- The part anchors the far end of a bundle of heated actuator wires, and keeps fingers and metal off that live end.
- At one end it screws onto an M5 × 0.8 brass terminal with an 11.5 mm shank and seats on the terminal's 7 mm hexagon.
- The wires, up to 1.7 mm across as a bundle, run along the axis to a crimp 4 mm in diameter and 8 mm long, which pulls towards the terminal.
- Pull: 285 N in daily use, 585 N at short peaks.
- The wires reach 90 °C and carry 24 V.
- A thermistor bead must be fitted on the wires inside, from the side, after the crimp is seated. It mustn't touch the cap.
- Lies on a treatment-room floor. Four per device, so 80 a year.

It must insulate and hold a steady load beside wires at 90 °C. Printed nylon would creep there, so I use phenolic rod. The rod's 10 mm diameter stays as bought; each cap is a 40 mm length, drilled on the lathe from both ends and tapped.

The crimp sits in a 4.1 mm socket and bears on the floor round a 2.1 mm bore. That is π/4 × (4² − 2.1²) = 9.1 mm², so 31 MPa in daily use and 64 MPa at peak. The socket is 10 mm deep, which sinks the crimp 2 mm below the end.

The pull presses the cap's other face onto the hexagon, so the thread only holds it in place. The thread is 13 mm deep, to clear the shank.

A 5 mm window crosses the rod 20 mm from the threaded end, and the bead hangs free in it. About 30 mm² remains beside the window, at 19 MPa in the peak.

The window is open on both sides, and the live wires lie bare in it only 4 mm down, where a dropped paper clip could touch them. So each cap gets a silicone sleeve, 9 mm bore, 1 mm wall and 15 mm long, pushed onto the rod clear of the window before the wires go in. Once the bead is fitted, the sleeve is slid over both mouths, with the bead's insulated leads brought out under its edge. It then grips 5 mm of rod on each side of the window.

The socket's end is open too: the live crimp lies only 2 mm down in a 4.1 mm mouth, and its lead, 2.2 mm thick at most, leaves room for a paper clip beside it. So once the crimp is seated, the mouth is filled flush round the lead with neutral-cure silicone sealant, which can be picked out when the wires are changed. Sleeve and sealant are added as the wires are fitted, so the model shows the cap alone.

The model, in CadQuery:

```python
"""End cap. Seats on the terminal's hexagon, takes the pull of the wires' far crimp, and shrouds it and the thermistor."""

import cadquery as cq

CAP_D = 10
CAP_LENGTH = 40
CAP_THREAD = 13
CAP_BORE = 2.1
CAP_SOCKET_D = 4.1
CAP_SOCKET = 10  # silicone sealant fills its mouth once the crimp is seated
SENSOR_Z = 20
SENSOR_WINDOW = 5  # a silicone sleeve covers both mouths once the bead is fitted

sensor_way = (
    cq.Workplane("XZ", origin=(0, 0, SENSOR_Z))
    .circle(SENSOR_WINDOW / 2)
    .extrude(CAP_D / 2, both=True)
)

cap = (
    cq.Workplane("XY")
    .circle(CAP_D / 2)
    .extrude(CAP_LENGTH)
    .faces(">Z")
    .workplane()
    .cboreHole(CAP_BORE, CAP_SOCKET_D, CAP_SOCKET)
    .faces("<Z")
    .workplane()
    .hole(5, CAP_THREAD)
    .cut(sensor_way)
)

result = cap
```
